- Encloses and insulates a wound 230 V solenoid coil and its steel frame, to IP65. The coil slides off its tube for replacement.
- Datum: tube axis and the valve body's end face, which the casing meets; x runs outward.
- Frame: 63 mm wide, 52 mm high, x = 5.5 to 44.5. An earth strip on it reaches x = 45.3. Its 3 mm dowel enters the body 21.5 mm below the axis and 10 mm to the left, looking outward.
- Bobbin lug with live joints: 23 mm wide, up to 32 mm above the axis.
- Tube: 28.5 mm, with a 35 mm flange up to x = 4.5. A 1 mm washer must touch bare frame there.
- Nut: 33 mm across, clamps at x = 51.
- Seals: 36 x 2 O-ring against the body, 28 x 1.5 around the tube.
- Plug, 27 mm square: seats 44.5 mm above the axis, centred at x = 27, on three blades and an M3 insert.
- Heat: 35 W continuous; winding insulation class F (155 °C).
- Room: 80 mm wide, 41 mm below the axis.
- Volume: 40,000 a year.

The casing has to seal a finished winding and carry off 35 W. Epoxy is transfer-moulded straight over the wound unit: it fills the air gaps that would hold heat in, and as a thermoset it doesn't melt at 155 °C.

- **Block:** 66.5 x 56.5 mm at its outer end. It leaves at least 1.3 mm beside the frame, 2 mm over its outer plate and 1.2 mm over the earth strip.
- **Hump:** only the middle of the top rises, to 34.5 mm, and covers the lug and live joints by about 2 mm.
- **Socket:** a 31 x 28 mm block carries the plug's seat up to 44.5 mm and grips blades and insert.
- **Inner mouth:** 36 mm across, it clears the flange and leaves the frame bare for the washer. Around it, a seat 1.6 mm deep squeezes the 2 mm ring by 20%.
- **Outer boss:** 35 mm across, it takes the nut. Its 30.9 mm seat leaves 1.2 mm around the tube, which squeezes the 1.5 mm ring by 20%.
- **Draft:** 0.6° on the block's sides, 1° on socket and boss, for release.

CAD program (CadQuery, mm):

```python
"""Coil casing."""

from math import radians, tan
import cadquery as cq

BREAK = 0.5
PLAY = 0.2  # clearance of loose holes
DOWEL_D = 3
DOWEL_L = 14
DOWEL_Y = 10
DOWEL_DROP = 21.5
TUBE_D = 28.5
FLANGE_D = 35
FLANGE_L = 4.5
COIL_L, COIL_W, COIL_H, COIL_R, COIL_EDGE, COIL_BORE, DRAFT = 46.5, 66.5, 56.5, 2, 1.2, TUBE_D + PLAY, 0.6
SLOPE = tan(radians(DRAFT))
HUMP_Z, HUMP_TOP, HUMP_FOOT = 34.5, 35, 46
BOSS_D, BOSS_END = 35, 51
SOCKET_X, SOCKET_L, SOCKET_W, SOCKET_Z = 25.25, 31, 28, 44.5
LABEL_W, LABEL_H, FLUTE_W, FLUTE_PITCH = 24, 7.5, 2, 22
INNER_SEAT_D, INNER_SEAT_DEPTH, OUTER_SEAT_D, OUTER_SEAT_DEPTH, SHUT_OFF = 40, 1.6, 30.9, 2, 0.5
EARTHING_H = 1
YOKE_FROM, YOKE_L, YOKE_W, YOKE_H, YOKE_T = FLANGE_L + EARTHING_H, 39, 63, 52, 5
LEG_T, LEG_H, LEG_TIGHT, BAY_W, BAY_Z, PEG = 4, 46, 0.04, 30, 20.5, 2
YOKE_X, BOBBIN_L = YOKE_FROM + YOKE_L / 2, YOKE_L - 2 * YOKE_T
CHEEK_T, CHEEK_D, WINDING_D, WINDING_BORE = 2, 52, 50, 31
CHEEK_ROOT, BOBBIN_MOUTH = BOBBIN_L / 2 - CHEEK_T, COIL_BORE + BOBBIN_L * SLOPE
CHEEK_RIM = CHEEK_ROOT + (CHEEK_D - WINDING_BORE) / 2 * SLOPE
LUG_W = 23
LUG_T = 4
LUG_FROM = 22
LUG_TO = 32
ARM_TIGHT = 0.08
LEAD_Y, LEAD_W, LEAD_T, CHANNEL_DEPTH, LEADS = 4.5, 1.5, 0.5, 1, [(-1, 15), (1, 24)]  # side and height at which start and finish leave the winding
POST_D, POST_L, POST_TIGHT, WRAP_D, WRAP_L = 1, 8, 0.01, 2.6, 3
LUG_BACK, CHANNEL_FLOOR = -CHEEK_RIM - LUG_T, -CHEEK_ROOT - CHANNEL_DEPTH
PLUG_X, BLADE_PITCH, BLADE_W, BLADE_T, BLADE_H, BLADE_R = 27, 18, 6.3, 0.8, 12, 1
ARM_Z, ARM_W, KEY_D, KEY_Z, BEND_R, EARTH_FOOT, INSERT_D, INSERT_L = 29, 3, 2, 39, 0.8, 17, 4, 8
BLADE_TOP, POST_Y = SOCKET_Z + BLADE_H, (BLADE_PITCH - BLADE_T - WRAP_D) / 2
ARM_SHOULDER = YOKE_X - CHEEK_RIM - PLUG_X
ARM_TIP = ARM_SHOULDER - LUG_T - WRAP_L
BLADE_OUTLINE = [(ARM_TIP, ARM_Z - ARM_W / 2), (BLADE_W / 2, ARM_Z - ARM_W / 2), (BLADE_W / 2, BLADE_TOP), (-BLADE_W / 2, BLADE_TOP),
                 (-BLADE_W / 2, LUG_TO), (ARM_SHOULDER, LUG_TO), (ARM_SHOULDER, ARM_Z + ARM_W / 2), (ARM_TIP, ARM_Z + ARM_W / 2)]
EARTH_REACH = YOKE_FROM + YOKE_L + BLADE_T / 2 - PLUG_X - BLADE_PITCH / 2
PANEL_DEPTH = 0.5


def lead_channels():
    """They keep the leads below the cheek's face, clear of the layers, and let them through the lug."""
    return [
        cq.Workplane("XY")
        .box(-x, LEAD_W, CHEEK_D - z, centered=(False, True, False))
        .translate((x, side * LEAD_Y, z))
        for side, start in LEADS
        for x, z in ((CHANNEL_FLOOR, start), (LUG_BACK, ARM_Z - LEAD_T / 2))
    ]


def make_bobbin():
    half, mouth = BOBBIN_L / 2, BOBBIN_MOUTH / 2
    bobbin = (
        cq.Workplane("XY")
        .polyline([
            (-half, mouth), (0, COIL_BORE / 2), (half, mouth), (half, CHEEK_D / 2),
            (CHEEK_RIM, CHEEK_D / 2), (CHEEK_ROOT, WINDING_BORE / 2),
            (-CHEEK_ROOT, WINDING_BORE / 2), (-CHEEK_RIM, CHEEK_D / 2), (-half, CHEEK_D / 2),
        ])
        .close()
        .revolve(360, (0, 0, 0), (1, 0, 0))
    )
    # Pegs centre the yoke's plates and shut their slits against the resin
    pegs = cq.Workplane("XZ").rarray(BOBBIN_L + YOKE_T, BOBBIN_MOUTH + PEG, 2, 2).box(YOKE_T, PEG, PEG)
    # Lug with slots for the blades and holes for the wire posts
    lug_z = (LUG_FROM + LUG_TO) / 2
    lug_outline = (
        cq.Sketch()
        .rect(LUG_W, LUG_TO - LUG_FROM)
        .vertices().fillet(0.5).reset()
        .push([(-BLADE_PITCH / 2, ARM_Z - lug_z), (BLADE_PITCH / 2, ARM_Z - lug_z)])
        .rect(BLADE_T, ARM_W - ARM_TIGHT, mode="s").reset()
        .push([(-POST_Y, ARM_Z - lug_z), (POST_Y, ARM_Z - lug_z)])
        .circle((POST_D - POST_TIGHT) / 2, mode="s").reset()
    )
    lug = cq.Workplane("YZ", origin=(LUG_BACK, 0, lug_z)).placeSketch(lug_outline).extrude(LUG_T)
    bobbin = bobbin.union(pegs).union(lug)
    for channel in lead_channels():
        bobbin = bobbin.cut(channel)
    return bobbin


def make_wire_post():
    return cq.Workplane("YZ").circle(POST_D / 2).extrude(-POST_L)


def make_winding():
    riser, back, low, high = -CHEEK_ROOT, LUG_BACK - WRAP_L, ARM_Z - LEAD_T / 2, ARM_Z + LEAD_T / 2
    rim = CHEEK_ROOT + (WINDING_D - WINDING_BORE) / 2 * SLOPE
    winding = (
        cq.Workplane("XY")
        .polyline([(-CHEEK_ROOT, WINDING_BORE / 2), (CHEEK_ROOT, WINDING_BORE / 2), (rim, WINDING_D / 2), (-rim, WINDING_D / 2)])
        .close()
        .revolve(360, (0, 0, 0), (1, 0, 0))
    )
    # Each lead rises, sleeved, in its channel and ends in a soldered wrap on its post; wire and sleeve are drawn as one strip
    for side, start in LEADS:
        lead = (
            cq.Workplane("XZ", origin=(0, side * LEAD_Y, 0))
            .polyline([(CHANNEL_FLOOR, start), (0, start), (0, start + LEAD_T), (riser, start + LEAD_T),
                       (riser, high), (back, high), (back, low), (CHANNEL_FLOOR, low)])
            .close()
            .extrude(LEAD_W / 2, both=True)
        )
        strip = (
            cq.Workplane("YZ", origin=(LUG_BACK, side * (LEAD_Y + POST_Y) / 2, ARM_Z))
            .rect(POST_Y - LEAD_Y, LEAD_T)
            .extrude(-WRAP_L)
        )
        at_post = (LUG_BACK, side * POST_Y, ARM_Z)
        wrap = cq.Workplane("YZ", origin=at_post).rect(WRAP_D, WRAP_D).extrude(-WRAP_L).edges("|X").fillet(POST_D / 2)
        post_hole = cq.Workplane("YZ", origin=at_post).circle(POST_D / 2).extrude(-WRAP_L)
        winding = winding.union(lead).union(strip.union(wrap).cut(post_hole))
    return winding


def make_yoke():
    """End plate of the flux frame; the slit keeps it from being a shorted turn round the tube."""
    outline = (
        cq.Sketch()
        .rect(YOKE_W, YOKE_H)
        .vertices().fillet(1).reset()
        .circle(COIL_BORE / 2, mode="s")
        .rect(PEG, BOBBIN_MOUTH + 2 * PEG, mode="s")
        .push([(0, YOKE_H / 2)]).rect(PEG, YOKE_H, mode="s").reset()
        .push([(-YOKE_W / 2, 0), (YOKE_W / 2, 0)]).rect(2 * LEG_T, LEG_H - LEG_TIGHT, mode="s").reset()
        .push([(DOWEL_Y, -DOWEL_DROP)]).circle(DOWEL_D / 2, mode="s").reset()
    )
    # bay for the bobbin's lug
    bay = (
        cq.Workplane("XY")
        .box(YOKE_T, BAY_W, YOKE_H - 2 * BAY_Z)
        .edges("|X").fillet(1)
        .translate((0, 0, YOKE_H / 2))
    )
    return cq.Workplane("YZ").placeSketch(outline).extrude(YOKE_T / 2, both=True).cut(bay)


def make_yoke_leg():
    """Driven into the tight notches of both end plates, and locked there by the casing."""
    return cq.Workplane("XY").box(YOKE_L, LEG_T, LEG_H)


def make_terminal():
    # keys the blade in the casing
    key = cq.Workplane("XZ", origin=(0, 0, KEY_Z)).circle(KEY_D / 2).extrude(BLADE_T, both=True)
    return (
        cq.Workplane("XZ")
        .polyline(BLADE_OUTLINE)
        .close()
        .extrude(BLADE_T / 2, both=True)
        .edges("|Y").filter(lambda e: abs(e.Center().x) < BLADE_W)
        .fillet(BLADE_R)
        .cut(key)
    )


def make_earth_terminal():
    t, r = BLADE_T / 2, BEND_R + BLADE_T / 2
    key = cq.Workplane("YZ", origin=(0, 0, KEY_Z)).circle(KEY_D / 2).extrude(BLADE_T, both=True)
    return (
        cq.Workplane("XZ")
        .moveTo(-t, BLADE_TOP)
        .lineTo(-t, ARM_Z + r)
        .tangentArcPoint((r, ARM_Z - t), relative=False)
        .lineTo(EARTH_REACH - r, ARM_Z - t)
        .tangentArcPoint((EARTH_REACH - t, ARM_Z - r), relative=False)
        .lineTo(EARTH_REACH - t, EARTH_FOOT)
        .lineTo(EARTH_REACH + t, EARTH_FOOT)
        .lineTo(EARTH_REACH + t, ARM_Z - r)
        .tangentArcPoint((EARTH_REACH - r, ARM_Z + t), relative=False)
        .lineTo(r, ARM_Z + t)
        .tangentArcPoint((t, ARM_Z + r), relative=False)
        .lineTo(t, BLADE_TOP)
        .close()
        .extrude(BLADE_W / 2, both=True)
        .edges("|X").edges(">Z").fillet(BLADE_R)
        .cut(key)
    )


def wound_unit():
    """All that the casing is moulded over, save the insert."""
    yoke, leg, post, blade = make_yoke(), make_yoke_leg(), make_wire_post(), make_terminal()
    yoke_shift = (BOBBIN_L + YOKE_T) / 2
    pieces = [
        make_bobbin().translate((YOKE_X, 0, 0)),
        make_winding().translate((YOKE_X, 0, 0)),
        make_dowel().translate((YOKE_FROM + YOKE_T, DOWEL_Y, -DOWEL_DROP)),
        make_earth_terminal().translate((PLUG_X + BLADE_PITCH / 2, 0, 0)),
        yoke.translate((YOKE_X - yoke_shift, 0, 0)),  # inner
        yoke.rotate((0, 0, 0), (1, 0, 0), 180).translate((YOKE_X + yoke_shift, 0, 0)),  # outer
    ]
    for side in (-1, 1):
        pieces += [
            leg.translate((YOKE_X, side * (YOKE_W - LEG_T) / 2, 0)),
            post.translate((YOKE_X - CHEEK_RIM, side * POST_Y, ARM_Z)),
            blade.translate((PLUG_X, side * BLADE_PITCH / 2, 0)),
        ]
    return pieces


def mould_pins():
    """What the mould's mandrel and the insert on its pin keep free of resin."""
    return [
        cq.Workplane("YZ", origin=(YOKE_FROM, 0, 0)).circle((COIL_BORE + WINDING_BORE) / 4).extrude(YOKE_L),
        cq.Workplane("XY", origin=(PLUG_X, 0, SOCKET_Z)).circle(INSERT_D / 2).extrude(-INSERT_L),
    ]


def casing_outside():
    outline = (
        cq.Sketch()
        .polygon([
            (-COIL_W / 2, -COIL_H / 2), (COIL_W / 2, -COIL_H / 2), (COIL_W / 2, COIL_H / 2),
            (HUMP_FOOT / 2, COIL_H / 2), (HUMP_TOP / 2, HUMP_Z), (-HUMP_TOP / 2, HUMP_Z),
            (-HUMP_FOOT / 2, COIL_H / 2), (-COIL_W / 2, COIL_H / 2), (-COIL_W / 2, -COIL_H / 2),
        ])
        .vertices().fillet(COIL_R).reset()
    )
    casing = (
        cq.Workplane(cq.Plane(origin=(COIL_L, 0, 0), xDir=(0, -1, 0), normal=(-1, 0, 0)))
        .placeSketch(outline)
        .extrude(COIL_L, taper=DRAFT)
        .faces(">X").edges().fillet(COIL_EDGE)
    )
    # Socket and nut boss
    socket = (
        cq.Workplane("XY", origin=(SOCKET_X, 0, HUMP_Z - 1))
        .placeSketch(cq.Sketch().rect(SOCKET_L, SOCKET_W).vertices().fillet(COIL_EDGE).reset())
        .extrude(SOCKET_Z - HUMP_Z + 1, taper=1)
    )
    casing = casing.union(socket)
    for side, width, places in ((1, LABEL_W, [0]), (-1, FLUTE_W, [-FLUTE_PITCH / 2, FLUTE_PITCH / 2])):  # label panel, flutes
        panel = cq.Workplane("XY").box(2 * PANEL_DEPTH, width, LABEL_H).edges("|X").fillet(BREAK)
        for y in places:
            casing = casing.cut(panel.translate((SOCKET_X + side * SOCKET_L / 2, y, (HUMP_Z + SOCKET_Z) / 2)))
    boss = cq.Workplane("YZ", origin=(COIL_L, 0, 0)).circle(BOSS_D / 2).extrude(BOSS_END - COIL_L, taper=1)
    casing = casing.union(boss)
    # Drafted mouths for the tube's flange and the tube, each with a seal seat
    for x, inward, r, depth, seat_d, seat_depth in (
        (0, 1, FLANGE_D / 2 + BREAK, YOKE_FROM, INNER_SEAT_D, INNER_SEAT_DEPTH),
        (BOSS_END, -1, COIL_BORE / 2 + SHUT_OFF, BOSS_END - YOKE_FROM - YOKE_L, OUTER_SEAT_D, OUTER_SEAT_DEPTH),
    ):
        face, direction = cq.Vector(x, 0, 0), cq.Vector(inward, 0, 0)
        casing = casing.cut(cq.Workplane(obj=cq.Solid.makeCone(r + 2 * depth * SLOPE, r, depth, face, direction)))
        casing = casing.cut(cq.Workplane(obj=cq.Solid.makeCylinder(seat_d / 2, seat_depth, face, direction)))
    return casing


def make_dowel():
    """Stands in the coil, so that the body's face is free for the tube's spanner."""
    return cq.Workplane("YZ").circle(DOWEL_D / 2).extrude(-DOWEL_L).faces("<X").chamfer(BREAK)


hollows = cq.Workplane("XY").newObject([piece.val() for piece in wound_unit() + mould_pins()])

result = casing_outside().cut(hollows)
```
